A breaker's truck is moved by a lead screw, whose nut is bolted to the rear of the truck's front wall. Left alone, the nut's thrust would bend that wall and the 3 mm floor pan. I want a stiffener on each side of the nut.

Measure from the wall's rear face, the top of the floor and the screw's axis. The wall is 38 mm high and the rear wall begins at 368 mm. The screw lies 19.5 mm above the floor. The nut is 64 mm wide and 30 mm long. Keep each stiffener between 33 and 55 mm from the axis, and below 41 mm, where the breaker's frame begins.

The worst thrust is 5.3 kN, when someone cranks against a barred truck; two stiffeners share it. All these parts are mild steel, welded and coated together. Quantity: 4,000 a year.

The thrust acts 19.5 mm above the floor, so it tips the wall with 5,300 N × 19.5 mm = 103 N m, or 52 N m a rib. A plate on edge resists that with little metal. I laser-cut it from 5 mm S235, the same weldable steel as its neighbours.

Beside the nut the rib takes the wall's full height, 38 mm. Its section modulus is 5 × 38² / 6 = 1,200 mm³, which gives about 43 MPa even without help from the pan.

That height runs for 30 mm, the nut's length. From there the top edge slopes down to 12 mm at the rear wall, as the moment passes into the floor. The rib is 368 mm long, so it can be welded to both walls as well as to the floor and no end is left free to peel.

Placed 37.5 mm from the screw's axis, it clears the nut by 3 mm. The flat outline has no bends, and both sides use the same part.

The model, in build123d:

```python
"""Nut rib. The wall's rear face lies at y = 34 and the top of the floor at z = 7; x counts from the middle of the rib's thickness, not from the screw's axis."""

from math import acos, sin, tan
from build123d import *

PX = (1, 0, 0)
PY = (0, 1, 0)
PZ = (0, 0, 1)
FRAME_T = 4
BASE_Z = 48
TRUCK_T = 3
RAIL_Z = 4
PAN_REAR = 410
PAN_FLOOR = RAIL_Z + TRUCK_T
BEAM_Y = 30
NUT_Y = BEAM_Y + FRAME_T
NUT_L = 30
REAR_WALL_Y = PAN_REAR - 2 * FRAME_T
NUT_RIB_T = 5
RIB_END_Z = 19


def outline(points):
    """A face through the corners (u, v), or (u, v, radius) where a corner is rounded."""
    marks = []
    for before, corner, after in zip(points[-1:] + points[:-1], points, points[1:] + points[:1]):
        here = Vector(corner[:2])
        if len(corner) < 3 or not corner[2]:
            marks.append([here])
            continue
        a, b = (Vector(before[:2]) - here).normalized(), (Vector(after[:2]) - here).normalized()
        half = acos(a.dot(b)) / 2
        run = corner[2] / tan(half)
        marks.append([here + a * run, here + (a + b).normalized() * corner[2] * (1 / sin(half) - 1), here + b * run])
    if sum(p[0] * q[1] - q[0] * p[1] for p, q in zip(points, points[1:] + points[:1])) < 0:
        marks = [m[::-1] for m in marks[::-1]]
    edges = []
    for mark, following in zip(marks, marks[1:] + marks[:1]):
        if len(mark) == 3:
            edges.append(Edge.make_three_point_arc(*mark))
        if (following[0] - mark[-1]).length > 1e-6:
            edges.append(Edge.make_line(mark[-1], following[0]))
    return Face(Wire(edges))


def prism(axis, start, end, points, mode=Mode.ADD):
    """An outline extruded along an axis; it is given in (y, z), (x, z) or (x, y)."""
    plane, way = {"x": (Plane.YZ, PX), "y": (Plane.XZ, PY), "z": (Plane.XY, PZ)}[axis]
    extrude(Pos(Vector(way) * start) * (plane * outline(list(points))), end - start, dir=way, mode=mode)


top = BASE_Z - TRUCK_T
with BuildPart() as p:
    prism("x", -NUT_RIB_T / 2, NUT_RIB_T / 2, [(NUT_Y, PAN_FLOOR), (REAR_WALL_Y, PAN_FLOOR), (REAR_WALL_Y, RIB_END_Z), (NUT_Y + NUT_L, top), (NUT_Y, top)])

result = p.part
```
